- Purpose: lets one infrared receiver on top of a robot vacuum see its charging dock's level beam from every side.
- Datum: the circuit board's upper face, on the receiver's axis.
- The receiver lies on the board and looks straight up. Its lens is 4 mm across and ends 4.8 mm above the board. Its body and leads stay within 6.5 mm of the axis.
- The robot's shell is above: its ceiling at 10 mm, with an 18.3 mm hole. The outer surface ends at 15.5 mm.
- The part may stand out to 25 mm at most, since the robot goes under furniture.
- It must not come out through the hole, and should need no fastener.
- Indoor dust, wiping, light knocks.
- Made 60,000 times a year.

A level beam has to be turned down by 90 degrees, from any direction. A cone at 45 degrees, sunk into the roof of a clear part, does this by total reflection. Polycarbonate has an index of about 1.58, so anything beyond 39 degrees reflects fully and the cone needs no coating. The mould must be polished there.

The roof lies between 18.4 and 20 mm, so its edge stands clear of the robot's surface at 15.5 mm. The beam enters that edge, crosses the solid roof and meets the cone, which is 4.6 mm across.

From there a light pipe leads down to 5.2 mm, 0.4 mm above the lens. It tapers to 3.8 mm, to match the lens and to leave the mould.

The outer wall is 18 mm across in the hole. Below the shell it widens to a shoulder at 9.8 mm, 0.2 mm under the ceiling. The dome stands on the board and is trapped there. The material is tinted dark, and passes infrared.

The part in build123d (millimetres):

```python
"""Infrared dome."""

from functools import cache
from build123d import *

CEILING_Z = 80
BOARD_T = 1.6
CONTROL_AT = (0, -112, 68.4)
DOME_D = 18
DOME_TOP = 90
PIPE_R = 2.3
PIPE_FOOT = 5.2


def outline(points, r=0):
    """A closed sketch; a point given as [x, y] is the middle of an arc between its neighbours."""
    steps = [(points[k - 1], p, points[(k + 1) % len(points)]) for k, p in enumerate(points)]
    edges = [Edge.make_three_point_arc(before, tuple(p), after) if isinstance(p, list) else Edge.make_line(p, after)
             for before, p, after in steps if not isinstance(after, list)]
    with BuildSketch() as sketch:
        add(Face(Wire(edges)))
        if r:
            fillet(sketch.vertices(), r)
    return sketch.sketch


def spun(points):
    """A section (r, z) revolved about z."""
    with BuildPart() as body:
        revolve(Plane.XZ * outline(points), Axis.Z)
    return Rot(Z=97) * body.part


@cache
def make_dome():
    """Infrared dome; it stands on the control board, and its shoulder lies under the shell.

    The polished cone in its roof turns a level beam from any side down the light pipe, by total reflection, on to the receiver."""
    r, shoulder, top = DOME_D / 2, CEILING_Z - 0.2 - CONTROL_AT[2] - BOARD_T, DOME_TOP - CONTROL_AT[2] - BOARD_T
    with BuildPart() as dome:
        add(spun([(r - 0.6, 0), (r + 1.3, 0), (r + 1.15, shoulder), (r, shoulder), (r - 0.1, top - 0.5), (r - 0.6, top), (PIPE_R, top), (0, top - PIPE_R),
                  (0, PIPE_FOOT), (PIPE_R - 0.4, PIPE_FOOT), (PIPE_R, top - 1.6), (r - 1.7, top - 1.6), (r - 1.55, shoulder - 1), (r - 0.7, shoulder - 2.5)]))
    return dome.part


result = make_dome()
```
